First stage of a barometer's linkage: it takes up the capsule's 0.24 mm stroke and passes it on enlarged. All distances run from its pivot axis. An axle with a 1.95 mm seat and a 3 mm shoulder carries it. At 28.5 mm the capsule pushes through a 1 mm cross pin in a fork whose slot is 1.5 mm wide; a light spring in the linkage keeps contact on one side with 0.23 N. At 75.5 mm a link of 0.6 mm wire hooks in and pulls with 0.09 N. Near the pin a bridge lies 2.7 mm in front of the axis and the floor of the fork's slot 2.4 mm behind. Bending and play show up as reading error. Salt air; 3,000 a year.

The forces are tiny, but so is the motion: a hundredth of a millimetre lost at the link is more than 1 hPa. So the lever is a flat strip standing on edge, 1 mm thick and 4.2 mm deep from the pivot to the pin, where bending is greatest. From there it tapers to 2.4 mm at the link, which saves weight. Its ratio is 75.5 / 28.5 = 2.65.

The pin works in a slot of 2.4 x 1.2 mm, so that it can slide as the lever swings on its arc. The slot is set off by 0.1 mm, so the flank that the pin touches lies at the right height, and the 0.2 mm of play stays on the idle side.

C260 brass resists the salt air and solders to the axle. The outline is laser-cut. The 2.0 mm axle hole and 0.65 mm link eye are drilled in one jig, as their distance sets the ratio. In the fork, 0.25 mm is free on each side.

CAD program (CadQuery, mm):

```python
"""Main lever. The front flank of its slot lies on the capsule's cross pin, and its far end works the link."""

import cadquery as cq

FIT_PLAY = 0.05
PIN_D = 1
LEVER_Y = 28.5
LINK_Y = -47
LEVER_T, BOSS_R, EYE_R, PIN_SLOT_L, PIN_SLOT_W = 1, 2.1, 1.2, 2.4, 1.2
AXLE_SEAT = 1.95
LINK_D = 0.6

eye = LINK_Y - LEVER_Y
lever = (
    cq.Workplane("XY")
    .moveTo(0, BOSS_R)
    .lineTo(-LEVER_Y, BOSS_R)
    .lineTo(eye, EYE_R)
    .threePointArc((eye - EYE_R, 0), (eye, -EYE_R))
    .lineTo(-LEVER_Y, -BOSS_R)
    .lineTo(0, -BOSS_R)
    .threePointArc((BOSS_R, 0), (0, BOSS_R))
    .close()
    .extrude(LEVER_T)
    .faces(">Z")
    .workplane(origin=(0, 0, 0))
    .pushPoints([(-LEVER_Y, (PIN_D - PIN_SLOT_W) / 2)])
    .slot2D(PIN_SLOT_L, PIN_SLOT_W)
    .cutThruAll()
    .pushPoints([(0, 0)])
    .hole(AXLE_SEAT + FIT_PLAY)
    .pushPoints([(eye, 0)])
    .hole(LINK_D + FIT_PLAY)
)

result = lever
```
